Staff read a robot's battery gauge through an opening in its painted sheet-metal side cover, and this part closes that opening against dust and splashes. The opening is 48 × 36 mm with 1 mm corners, in a flat sheet 1.5 mm thick. The gauge's lit face lies 3.5 mm behind the sheet's inner face and must not be touched. Nothing may stand proud of the cover outside. There is no load beyond a push with a finger. 200 a year.

A flat pane behind the sheet does the job; anything set into the opening would need a rim and a closer fit. The pane is 56 × 44 mm, so it laps the opening by 4 mm all round, and that lap is the glue line and the seal together.

Depth decides the thickness. Of the 3.5 mm in front of the gauge, 2 mm goes to the pane and 1.5 mm stays free for a push or an uneven bead of glue.

Acrylic is clear enough for a display and leaves the laser with a finished edge, so there is no second operation. The sheet is tinted dark grey. Corners have a 2 mm radius. With no holes there is no screw to crack it, and the pane fits either way round.

The part in CadQuery (millimetres):

```python
"""Side window."""

import cadquery as cq

WINDOW_L = 48
WINDOW_H = 36
PANE_T = 2
PANE_LAP = 4

length = WINDOW_L + 2 * PANE_LAP
width = WINDOW_H + 2 * PANE_LAP
t = PANE_T
r = 2

result = (
    cq.Workplane("XY")
    .rect(length, width)
    .extrude(t)
    .edges("|Z")
    .fillet(r)
)
```
